The bar runs through a robot's spine from shoulder to shoulder and carries both arms.
- Datum: the spine's centre, at shoulder height.
- Spine: 40 mm square tube with a 30.3 mm cross hole. A 10 mm spring pin goes through spine and bar, front to back.
- Arms: at each end a 24.7 mm spigot enters 66 mm. Its shoulder stops against the bar's end, 195 mm from the centre.
- An M6 screw holds each spigot, 170 mm from the centre, square to the bar and 30° below level toward the front.
- Load: up to 60 N down at 245 mm and 22 N m of twist from one arm; 30 N m of twist from both.
- Chest sleeves leave 52 mm round it.
- 200 a year.

Twist and bending together call for a round tube, and the spigots need a bore. Precision steel tube, 30 x 2.5 mm, has both fits as bought: 0.3 mm in the spine's hole and 0.3 mm round the spigots. It is sawn to 390 mm, chamfered 1 mm to enter the spine, drilled in a jig and zinc-plated.

At the spine's side, 60 N x 225 mm bends it with 13.5 N m, or 10 MPa. 22 N m of twist adds 8 MPa of shear.

The pin's hole runs front to back, where vertical bending stresses the wall least. Holding 30 N m, the pin presses on each wall with about 1,100 N over 10 x 2.5 mm, which is 44 MPa.

The 6.1 mm screw holes are drilled at 30° in the same jig as the pin's hole, because their angle sets the slope of the arms.

The part in build123d (millimetres):

```python
"""Crossbar."""

import math
from build123d import *

ARM_X = 245
UPPER_DIP = 30
ARM_LEAD = 1
SPIGOT_PIN = 75
CROSSBAR_D = 30
CROSSBAR_WALL = 2.5
CROSSBAR_L = 390
CROSSBAR_PIN = 10
SIDES = (1, -1)  # left, right
ON_FLOOR = (Align.CENTER, Align.CENTER, Align.MIN)
BACK = (0, 1, 0)
LEFT = (1, 0, 0)


def dipped(angle):
    """Forward, and so many degrees below level."""
    return Vector(0, -math.cos(math.radians(angle)), -math.sin(math.radians(angle)))


UPPER_WAY = dipped(UPPER_DIP)
ARC = "arc"


def drill(at, along, d, depth):
    """A round hole in the part that is being built."""
    with Locations(Plane(at, z_dir=along)):
        Cylinder(d / 2, depth, align=ON_FLOOR, mode=Mode.SUBTRACT)


def contour(profile):
    """The edges of a turned profile, x along the axis and y the radius."""
    edges, way = [], Vector(0, 1)
    for a, b in zip(profile, profile[1:]):
        edges.append(Edge.make_tangent_arc(a[:2], way, b[:2]) if ARC in b else Edge.make_line(a[:2], b[:2]))
        way = edges[-1] % 1
    return edges


def turned(profile, axis=Axis.Z):
    plane = Plane.XY if axis == Axis.X else Plane.ZX
    revolve(plane * Face(Wire([*contour(profile), Edge.make_line(profile[-1][:2], profile[0][:2])])), axis)


def rod_profile(span, d, lead):
    """A bar with a lead-in at each end."""
    return [(span[0], 0), (span[0], d / 2 - lead), (span[0] + lead, d / 2), (span[1] - lead, d / 2), (span[1], d / 2 - lead), (span[1], 0)]


CROSSBAR_PROFILE = rod_profile((-CROSSBAR_L / 2, CROSSBAR_L / 2), CROSSBAR_D, ARM_LEAD)
CROSSBAR_HOLES = [(0, Vector(BACK), CROSSBAR_PIN), *[(s * (ARM_X - SPIGOT_PIN), UPPER_WAY, 6.1) for s in SIDES]]

with BuildPart() as part:
    turned(CROSSBAR_PROFILE, Axis.X)
    drill((-CROSSBAR_L / 2, 0, 0), LEFT, CROSSBAR_D - 2 * CROSSBAR_WALL, CROSSBAR_L)
    for x, way, d in CROSSBAR_HOLES:
        drill(Vector(x, 0, 0) - way * (CROSSBAR_D / 2), way, d, CROSSBAR_D)

result = part.part
```
